The back of a robot's elbow housing is open, and a motor's tail sticks out of it. We need a closure that comes off for service, 800 a year.

Datum: the housing's flat back face, at the height of the elbow axis, which lies 41 mm in front of it.

- The face is a rounded oblong, 84 mm wide, from 58 mm below the axis to 72 mm above.
- M4 threads at ±27 mm across, 48 mm up and 37 mm down. Steel sleeves, 5.6 mm outside and 5 mm long, stand on the face round the screws.
- A foam gasket is squeezed to 2 mm between the face and your part.
- The motor is 40 mm square, with a notch of 7.7 mm each way along every corner, centred 18 mm below the axis, and reaches 38 mm out. Its encoder plug stands on its top, up to 12 mm out, with leads that rise to about 35 mm above the axis.

The elbow swings past another motor's housing, so everything must stay within 106 mm of the elbow axis. Coolant splashes it, and it is in plain view.

The shape is a dome that must cover the motor yet stay inside a 106 mm swing. It is 57 mm deep at its fullest, just below the axis, and falls away above and below. Its farthest point is about 103 mm from the elbow axis, and the motor's tail has at least 13 mm behind it.

I mould it in PC-ABS V0: a double curve with a good surface comes straight from the tool, and the plastic weighs little on a moving elbow. The wall is 3 mm, 2.7 mm where the flanks lean in most, and about 2 mm round the screws' scallops. The flanks lean in by at least 0.04 mm per mm, so two mould halves release it without slides.

The four screws sit in scallops that run out through the sides, so a driver reaches them straight from behind. Under each head the plastic is 3 mm thick, which with the 2 mm gasket matches the 5 mm sleeves: the steel takes the screw's load.

Inside corners are rounded, R2 under the crown and R1.5 beside the scallops, against cracking.

CAD program (build123d, mm):

```python
"""Elbow cap. x points back, away from the housing, and z up. x = 0 is the cap's rim, 2 mm behind the housing's face; z = 0 is the height of the elbow axis."""

import functools
import math
from bisect import bisect
from itertools import accumulate
from build123d import *

DRAFT = math.tan(math.radians(1.2))  # the housing's casting parts on y = 0 and leans in from there; the cap follows its section
COVER_WALL, COVER_SEAT = 3, 3
CAP_BLEND = 2
EAR_BLEND = COVER_WALL / 2
SCALLOP_BLEND = 1
SLEEVES = {4: (4.4, 5.6), 5: (5.4, 6.8)}  # bore and outside of the steel sleeves that take the cover screws' load and set the squeeze
ELBOW_ROWS = [(-106, -16, 92, 54, 2), (-100, -16.5, 92, 54, 2), (-84, -31, 92, 54, 2.1), (-55, -48, 91, 53, 2.3), (-20, -58, 89, 51, 2.6), (8, -60, 84, 48, 2.8), (41, -58, 72, 42, 3), (46, -57, 69.5, 41, 3)]
CAP_PROFILE = [(-6, 75), (14, 66), (28, 55), (44, 30), (53, 4), (57, -20), (53, -38), (41, -50), (20, -56), (-6, -61)]  # x from its rim, z
CAP_SCREWS = [(-27, 48), (27, 48), (-27, -37), (27, -37)]


def side(y, x=0, z=0):
    """The upright plane at y, whose own x and y are the robot's x and z."""
    return Plane((x, y, z), x_dir=(1, 0, 0), z_dir=(0, -1, 0))


def across(x, y=0, z=0):
    """The plane across the arm at x, whose own x and y are the robot's y and z."""
    return Plane((x, y, z), x_dir=(0, 1, 0), z_dir=(1, 0, 0))


def level(z, x=0, y=0):
    return Plane((x, y, z))


def outline(circles, grow=0.0):
    """The closed wire round a list of circles, grown outward."""
    circles = [(x, y, r + grow) for x, y, r in circles]
    if len(circles) == 1:
        return Wire.make_circle(circles[0][2], level(0, *circles[0][:2]))
    pairs = list(zip(circles, circles[1:] + circles[:1]))
    normals = [math.atan2(b[1] - a[1], b[0] - a[0]) - math.acos((a[2] - b[2]) / math.dist(a[:2], b[:2])) for a, b in pairs]
    edges = []
    for k, (a, b) in enumerate(pairs):
        sweep = (normals[k] - normals[k - 1]) % math.copysign(math.tau, a[2])
        arc = [(a[0] + a[2] * math.cos(t), a[1] + a[2] * math.sin(t)) for t in (normals[k - 1], normals[k - 1] + sweep / 2, normals[k])]
        edges += [Edge.make_three_point_arc(*arc), Edge.make_line(arc[2], (b[0] + b[2] * math.cos(normals[k]), b[1] + b[2] * math.sin(normals[k])))]
    return Wire(edges)


def tapered(plane, circles, *stations):
    """An outline lofted through stations (height over the plane, growth)."""
    return Solid.make_loft([plane.offset(h) * outline(circles, grow) for h, grow in stations], ruled=True)


def even(rows, count):
    """Rows at even steps, on curves that pass through the given ones and never overshoot them."""
    steps = [math.hypot(b[0] - a[0], max(abs(v - u) for u, v in zip(a[1:], b[1:]))) for a, b in zip(rows, rows[1:])]
    rates = [[(v - u) / h for u, v in zip(a, b)] for a, b, h in zip(rows, rows[1:], steps)]
    slopes = [rates[0], *([2 * p * q / (p + q) if p * q > 0 else 0 for p, q in zip(a, b)] for a, b in zip(rates, rates[1:])), rates[-1]]
    out = []
    for i in range(count):
        s, k = i * sum(steps) / (count - 1), 0
        while k < len(steps) - 1 and s > steps[k]:
            s, k = s - steps[k], k + 1
        t, h = s / steps[k], steps[k]
        out.append([(1 + 2 * t) * (1 - t) ** 2 * a + t * (1 - t) ** 2 * h * p + t * t * (3 - 2 * t) * b + t * t * (t - 1) * h * q for a, b, p, q in zip(rows[k], rows[k + 1], slopes[k], slopes[k + 1])])
    return out


def oval(x, low, high, half, fullness):
    """A section across the arm, from an ellipse (fullness 2) toward a square; both halves lean in from the parting."""
    middle, reach, lean, edges = (low + high) / 2, (high - low) / 2, DRAFT * half * min(fullness - 2, 1), []
    for way in (1, -1):
        turns = [k * math.pi / 400 for k in range(401)]
        rise = [math.sin(t) ** (2 / fullness) if 0 < k < 400 else 0 for k, t in enumerate(turns)]
        fine = [Vector(x, way * half * r, middle + (reach - lean * r) * math.copysign(abs(math.cos(t)) ** (2 / fullness), math.cos(t))) for t, r in zip(turns, rise)]
        run = [0, *accumulate((b - a).length for a, b in zip(fine, fine[1:]))]
        spots = [(bisect(run, s := run[-1] * k / 12) - 1, s) for k in range(1, 12)]
        points = [fine[0], *(fine[i] + (fine[i + 1] - fine[i]) * ((s - run[i]) / (run[i + 1] - run[i])) for i, s in spots), fine[-1]]
        ends = [Vector(0, out * way * half, -lean).normalized() * (run[-1] / 12) for out in (1, -1)]
        edges.append(Edge.make_spline(points, ends, parameters=list(range(13)), scale=False))
    return Wire(edges)


def flowing(section, rows, count=24):
    return Solid.make_loft([section(*row) for row in even(rows, count)])


def scallop(plane, circles, height, flare):
    room = tapered(plane, circles, (0, 0), (height, flare))
    return room.fillet(SCALLOP_BLEND, room.faces().sort_by(Axis(plane.origin, plane.z_dir))[0].edges())


def cap_ear(point, radius, flare=2):
    y, z = point
    return [(y, z, radius), (1.7 * y, z + math.copysign(8, z), radius + flare)]


@functools.cache
def cap_forms():
    """The outside of the elbow's rear cap and the room in it; its rim lies on x = 0."""
    _, low, high, half, fullness = ELBOW_ROWS[-2]

    def dome(wall, start):
        flanks = flowing(oval, [(x, low + wall + 0.04 * x, high - wall - 0.04 * x, half - wall - narrow, fullness) for x, narrow in ((start, 0), (20, 3.5), (42, 10), (62, 19))], 6)
        crown = Edge.make_spline([(x, z, 0) for x, z in CAP_PROFILE])
        points = [crown @ (k / 12) + (crown % (k / 12)).cross(Vector(0, 0, wall)) for k in range(13)]
        return flanks & Solid.extrude(side(50) * Face(Wire([Edge.make_spline(points), Edge.make_line(points[-1], points[0])])), (0, -100, 0))

    ears = [cap_ear(point, 4.5, 2.5) for point in CAP_SCREWS]
    with BuildPart() as outside:
        add(dome(0, 0))
        add([scallop(across(COVER_SEAT), e, 60, 1.8) for e in ears], mode=Mode.SUBTRACT)
        add([tapered(across(0), [(*point, SLEEVES[4][1] / 2)], (-1, 0), (COVER_SEAT + 1, 0.15)) for point in CAP_SCREWS], mode=Mode.SUBTRACT)
    with BuildPart() as room:
        add(dome(COVER_WALL, -1))
        fillet(room.faces().filter_by(GeomType.EXTRUSION).edges().filter_by_position(Axis.X, -0.9, 66), CAP_BLEND)
        for e in ears:
            add(tapered(across(-2), e, (0, 2), (66, 4)), mode=Mode.SUBTRACT)
            fillet(room.edges(Select.NEW).filter_by_position(Axis.X, -0.9, 66), EAR_BLEND)
    return outside.part, room.part


outside, room = cap_forms()
with BuildPart() as cap:
    add(outside)
    add(room, mode=Mode.SUBTRACT)

result = cap.part
```
